A window cleaning robot climbs upright glass on two endless tracks; you are designing the track. It runs round two T5 pulleys of 18 teeth whose axes are 70 mm apart and 17 mm above the glass. The pulleys are 27.7 mm across the teeth, with flanges 30.7 mm across and 16.6 mm apart. One axis can be moved 0.75 mm each way to set a tension of 15 N in each run. Suction presses each track on the glass with 27 N. It pulls about 18 N when climbing and turning, and 42 N if it jams. Speed is 75 mm/s. The glass is wet with cleaner, at 5 to 40 °C, and must not be marked. Allow for 80,000 a year, two to each robot.

Rubber alone would grip but not hold its length. At 15 N on a section of about 50 mm², with a modulus near 5 MPa, a 230 mm loop would grow by 14 mm, far beyond the adjustment. So EPDM is pressed and cured through an endless woven polyester band, 14 x 0.9 mm, which lies on the pitch line. The rubber leaves room for it and closes it in with 1 mm at each edge.

The pitch length is 2 x 70 + 18 x 5 = 230 mm, which gives 46 teeth. Nine of them sit in the driving pulley, so even 42 N is under 5 N a tooth.

The track is 16 mm wide, with 0.3 mm to each flange. Its outside runs at 17 mm radius, 1.6 mm beyond the flanges, so only rubber touches the glass. Grooves 0.7 mm deep cross the tread every 5 mm and give the water somewhere to go.

The part in CadQuery (millimetres):

```python
"""Track. The origin is midway between the pulleys' axes, with z across the width; the glass is at y = -17."""

from math import degrees, pi
import cadquery as cq

SIDES = (-1, 1)
TRACK_R = 17
TRACK_W = 16
TRACK_PITCH = 5
PULLEY_TEETH = 18
WHEELBASE = 70
PITCH_R = PULLEY_TEETH * TRACK_PITCH / 2 / pi
PULLEY_R = PITCH_R - 0.45
CORD_W, CORD_T = 14, 2 * (PITCH_R - PULLEY_R)


def belt_tooth():
    """The outline of a T5 tooth on the pitch line, pointing to -y, which meets the band square."""
    land = PULLEY_R - PITCH_R
    flank = [(1.22, land + 0.35), (1.22, land - 0.3), (0.89, land - 1.2)]
    points = [(-x, y) for x, y in flank] + flank[::-1]
    return points + points[:1]


def along_track(r, pitch, first):
    """Places on the two straight runs and round the two ends, at radius r, each with its y axis outward; pitch is measured on the pitch line."""
    runs = [
        cq.Location((s * (first + k * pitch - WHEELBASE / 2), s * r, 0), (0, 0, 1), 90 - 90 * s)
        for s in SIDES
        for k in range(round(WHEELBASE / pitch))
    ]
    turns = [degrees((first + k * pitch) / PITCH_R) for k in range(round(pi * PITCH_R / pitch))]
    return runs + [
        cq.Location((s * WHEELBASE / 2, 0, 0), (0, 0, 1), 90 - 90 * s - a) * cq.Location((0, r, 0))
        for s in SIDES
        for a in turns
    ]


def make_track_cord():
    """The endless woven band on the pitch line; the rubber is cured through and round it."""
    profile = (
        cq.Sketch()
        .slot(WHEELBASE, 2 * (PULLEY_R + CORD_T))
        .slot(WHEELBASE, 2 * PULLEY_R, mode="s")
    )
    return cq.Workplane("XY").workplane(offset=-CORD_W / 2).placeSketch(profile).extrude(CORD_W)


profile = (
    cq.Sketch()
    .slot(WHEELBASE, 2 * TRACK_R)
    .slot(WHEELBASE, 2 * PULLEY_R, mode="s")
    .push(along_track(PITCH_R, TRACK_PITCH, TRACK_PITCH / 2))
    .polygon(belt_tooth())
    .reset()
    .push(along_track(TRACK_R, TRACK_PITCH, TRACK_PITCH / 2))  # the tread's grooves
    .circle(0.7, mode="s")
    .reset()
    .clean()
)

track = (
    cq.Workplane("XY")
    .workplane(offset=-TRACK_W / 2)
    .placeSketch(profile)
    .extrude(TRACK_W)
    .cut(make_track_cord())
)

result = track
```
